The camera window of an underwater vehicle is a sapphire disc, 30 mm across and 6 mm thick. It lies on a flat seat with an O-ring under it. Water at 3.1 MPa presses it home at depth; at the surface something must hold it down and keep the O-ring squeezed. That something is your part.

All heights are ahead of the window's seat. The aluminium face has an M36 x 1.5 thread from 2.4 to 10 mm. Up to about 4.7 mm it is cut by the tap's lead and isn't full; below it the bore is 34.5 mm. Ahead of it is a 39 mm recess, and the face's rounded surface lies 13 mm up on the axis and 11.2 mm at the recess's edge; stay below that, as the face gets scraped along walls. The lens needs 20 mm of clear view at the glass's front, widening by 35° to each side.

A scratched window is changed in the workshop. 150 pieces a year.

At depth the water does the holding, so this is a light clamping ring: turned 6061-T6, anodised like the face round it. Both threads are masked and stay bare, and go together with jointing compound, so that the head's anode guards the ring too.

A pocket of 30.2 mm centres the glass, and a shoulder presses on its front from 24 to 30 mm diameter. The ring's tip stays 2.5 mm above the seat, so it always clamps the glass and never bottoms.

The M36 x 1.5 thread can't start at the tip, because the face's thread isn't full down there. The first 2.2 mm are therefore a plain pilot of 34.2 mm, which passes the tap's lead and guides the ring in straight.

The view is 24 mm wide at the glass and opens at 45° to 29 mm, outside the lens's cone. The front ends 11 mm up, just below the surface all round, so walls don't scrape it. With no room for a hexagon, two 1.5 mm holes take a pin spanner.

The part in FreeCAD (millimetres):

```python
"""Bezel. z runs forward from the camera window's seat."""

import math
import FreeCAD as App
import Part
from FreeCAD import Vector

WINDOW_D = 30
WINDOW_T = 6
BEZEL_D = 36
BEZEL_Z = (2.5, 11)
BEZEL_PILOT = (34.2, 4.7)  # diameter and end of its plain tip, which passes the tap's lead
BEZEL_PIN = (1.5, 2)
BEZEL_PIN_R = 15.7


def sin(degrees):
    return math.sin(math.radians(degrees))


def cos(degrees):
    return math.cos(math.radians(degrees))


def tan(degrees):
    return math.tan(math.radians(degrees))


def circle(r, count):
    return [(r * cos(360 * i / count), r * sin(360 * i / count)) for i in range(count)]


def turn(points):
    """Revolves (radius, z) points about z."""
    wire = Part.makePolygon([Vector(r, 0, z) for r, z in points + points[:1]])
    return Part.Face(wire).revolve(Vector(0, 0, 0), Vector(0, 0, 1), 360)


def blind(spots, d, depth):
    """Drilled holes that end in the drill's point; each spot is a mouth."""
    drill = turn([(0, 0.5), (d / 2, 0.5), (d / 2, -depth), (0, -depth - d / 2 / tan(59))])
    return [drill.translated(point) for point in spots]


BEZEL_PINS = [Vector(x, y, BEZEL_Z[1]) for x, y in circle(BEZEL_PIN_R, 2)]

r, (z0, z1), pilot, start = BEZEL_D / 2, BEZEL_Z, BEZEL_PILOT[0] / 2, BEZEL_PILOT[1]
bezel = turn([(WINDOW_D / 2 + 0.1, z0), (pilot - 0.3, z0), (pilot, z0 + 0.3), (pilot, start), (r, start + r - pilot), (r, z1 - 0.6), (r - 0.6, z1), (14.5, z1),
              (12, z1 - 2.5), (12, WINDOW_T), (WINDOW_D / 2 + 0.1, WINDOW_T)])
bezel = bezel.cut(blind(BEZEL_PINS, *BEZEL_PIN))

result = bezel
Part.show(result)
```
